Each two-bladed propeller of our spraying drone has blades that swing on bolts. The hub holds the lower end of each bolt. This piece closes the top and holds the upper end.

Measure from the shaft's axis and from the top of the hub's two raised pads. The pads reach from 11 to 21 mm on both sides of the axis and are 36 mm wide. Four M5 screws pass at (±15.5, ±11) mm. The blade bolts stand at ±46 mm. Their 8 mm shoulders end 3 mm above the pads; a thinner neck follows, and full M6 thread starts at 5.6 mm. A nut 10 mm across flats goes on each. The blade eyes are 36 mm wide, with friction washers 34 mm across.

Each blade pulls outward with about 3.8 kN at 2,200 rpm. Outdoor use, wet. Make 800 a year.

Supporting each bolt at both ends halves its load, so this plate carries about 1.9 kN from each blade, in line through the middle. I choose 7075 for strength at low rotating mass, milled from one side and anodised.

The outline is a straight slot shape, 128 x 36 mm, so its round ends cover the blade eyes and washers. The plate is 4 mm thick. The weakest section is at the 16 mm centre hole: (36 − 16) × 4 = 80 mm², or 24 MPa. Even if the hub gave no help, it would be 48 MPa.

The pivot holes are 8.1 mm, a close fit on the shoulders, which reach 3 mm into the plate. Round each hole a boss 20 mm across rises to 5.5 mm. It lifts the nut onto full thread; on a flat 4 mm plate its lowest 1.6 mm would stand round the bolt's neck without grip. The M5 holes are 5.3 mm.

The part in CadQuery (millimetres):

```python
"""Hub plate."""

import cadquery as cq

BOTH = (1, -1)


def corners(x, y):
    """A point and its three mirror images."""
    return [(x, y), (-x, y), (-x, -y), (x, -y)]


PIVOT_X = 46
PIVOT_D = 8
HUB_W = 36
HUB_SCREW = (15.5, 11)
PLATE_T = 4
PLATE_BOSS = 5.5

pivots = [(side * PIVOT_X, 0) for side in BOTH]

plate = (
    cq.Workplane("XY")
    .slot2D(2 * PIVOT_X + HUB_W, HUB_W)
    .extrude(PLATE_T)
    .faces(">Z")
    .workplane(origin=(0, 0, 0))
    .pushPoints(pivots)
    .circle(20 / 2)
    .extrude(PLATE_BOSS - PLATE_T)
)

plate = (
    plate.copyWorkplane(cq.Workplane("XY", origin=(0, 0, PLATE_BOSS)))
    .pushPoints([(0, 0)])
    .hole(16)
    .pushPoints(corners(*HUB_SCREW))
    .hole(5.3)
    .pushPoints(pivots)
    .hole(PIVOT_D + 0.1)
)

result = plate
```
